This disc closes the rear of a robot joint's motor, supports the rear shaft bearing and carries the brake. It fits an 86 mm bore and may fill 9 mm of its depth, from the motor side at 0 to the brake's face at 9. Three M3 screws come in radially through the bore's wall at height 4, at 90, 210 and 330° from the cable side. The 47 × 7 mm bearing starts at 0 and must be free to slide, pushed by a wave washer 0.8 mm high with 200 N; the shaft assembly behind it is up to 39 mm across. The brake holds 2.5 N·m and takes three M3 on a 38 mm radius at 30, 150 and 270°. Twelve AWG20 motor wires and two thinner ones, with their plug already on, pass at 38 mm radius on the cable side; silicone tape 0.5 mm thick, glued to the disc, keeps them off the metal. The product needs 3,000 a year.

A short disc with one accurate bore is a turning job, and 6061-T6 gives sound threads at low mass.

The bearing's seat is 7.8 mm deep, for bearing and washer. Behind it a 1.2 mm lip with a 42 mm hole takes the spring force: 200 N over π × 47 × 1.2 mm is about 1 MPa. The seat has 0.01 mm of clearance so that the bearing can slide. A groove at mid-width holds an O-ring, which grips the outer ring and stops it creeping round.

The rim is 0.08 mm smaller than its bore and goes in by hand. Three radial threads, 6.5 mm deep, hold it there. They lie 60° from the three brake threads, so the holes don't meet.

The wires get an 8 mm notch that is open to the rim. A closed hole would have to pass the plug; the notch lets the wires be laid in sideways.

The model, in FreeCAD:

```python
"""Large end shield. z counts from the mouth of the joint's housing: the brief's height 0 is z = 76, and the brake's face is z = 85.
x points to the cable side, and angles run anticlockwise as seen from the brake."""

import math
import FreeCAD as App
import Part
from FreeCAD import Vector

LEAD = 0.5  # lead-in chamfer
CLOSE = 0.01
PILOT_PLAY = 0.08
PITCH = {2: 0.4, 3: 0.5, 4: 0.7, 5: 0.8, 6: 1, 8: 1.25}
CREEP_GROOVE_WIDTH, CREEP_GROOVE_DEPTH = 1.5, 0.8  # an O-ring keeps the floating bearing from creeping
BEARING_WIDTH = 7
WAVE_WASHER = 0.8
SHIELD_THICK = 9
SNAP_ROOM = 2.5
BRAKE_ANGLES = (30, 150, 270)
SHIELD_ANGLES = (90, 210, 330)

front_z, bearing_d, seal_d = 25.5, 47, 42
stator_d = 85
stack, end_turn, lead_r, lead_hole = 28, 5.5, 38, 8  # motor
shield_thread, shield_core = 6.5, 8  # the end shield's radial holes

front_top = front_z + BEARING_WIDTH
stack_z = front_top + SNAP_ROOM + 1 + end_turn
shield_z = stack_z + stack + end_turn + 1
brake_z = shield_z + SHIELD_THICK
shield_d = stator_d + 1


def polar(r, angle, z=0):
    return Vector(r * math.cos(math.radians(angle)), r * math.sin(math.radians(angle)), z)


def chamfered(corners):
    """Corners (r, z), or (r, z, chamfer), as plain points."""
    points = []
    for k, (r, z, *size) in enumerate(corners):
        if not size:
            points.append(Vector(r, 0, z))
            continue
        for other in (corners[k - 1], corners[(k + 1) % len(corners)]):
            share = size[0] / math.hypot(other[0] - r, other[1] - z)
            points.append(Vector(r + (other[0] - r) * share, 0, z + (other[1] - z) * share))
    return points


def half_section(corners):
    points = chamfered(corners)
    return Part.Face(Part.makePolygon(points + points[:1]))


def drill(part, places, d, depth):
    """Each place is a point and the direction of the hole."""
    for point, way in places:
        part = part.cut(Part.makeCylinder(d / 2, depth, point, way))
    return part


def tap_blind(part, places, d, depth, core=None):
    """The core hole goes three pitches deeper than the thread, unless its depth is given."""
    part = drill(part, places, d, depth)
    return drill(part, places, d - PITCH[d], core or depth + 3 * PITCH[d])


def shield_screws(d):
    z = shield_z + SHIELD_THICK / 2 - 0.5
    return [(polar(d / 2, a, z), polar(-1, a)) for a in SHIELD_ANGLES]


def shield_section():
    r, seat, floor = (shield_d - PILOT_PLAY) / 2, (bearing_d + CLOSE) / 2, shield_z + BEARING_WIDTH + WAVE_WASHER
    return [(seat, shield_z, LEAD), (r, shield_z, 0.3), (r, brake_z, 0.3), (seal_d / 2, brake_z, 0.3), (seal_d / 2, floor), (seat, floor)]


def brake_holes(z):
    return [(polar(lead_r, a, z), Vector(0, 0, -1)) for a in BRAKE_ANGLES]


def creep_groove():
    z = shield_z + (BEARING_WIDTH - CREEP_GROOVE_WIDTH) / 2
    return Part.makeCylinder(bearing_d / 2 + CREEP_GROOVE_DEPTH, CREEP_GROOVE_WIDTH, Vector(0, 0, z))


def lead_notch():
    """Open to the rim, so that the motor's leads are laid in with their plug on."""
    r, outside = lead_hole / 2, lead_r + 20
    a, b = Vector(lead_r, r, shield_z), Vector(lead_r, -r, shield_z)
    round_end = Part.Arc(a, Vector(lead_r - r, 0, shield_z), b).toShape()
    sides = Part.makePolygon([b, Vector(outside, -r, shield_z), Vector(outside, r, shield_z), a])
    profile = Part.Wire([round_end] + sides.Edges)
    return Part.Face(profile).extrude(Vector(0, 0, SHIELD_THICK))


def end_shield():
    part = half_section(shield_section()).revolve(Vector(0, 0, 0), Vector(0, 0, 1), 360)
    part = part.cut(creep_groove())
    part = drill(part, brake_holes(brake_z), 3, SHIELD_THICK)
    part = part.cut(lead_notch())
    return tap_blind(part, shield_screws(shield_d), 3, shield_thread, shield_core)


result = end_shield()
Part.show(result)
```
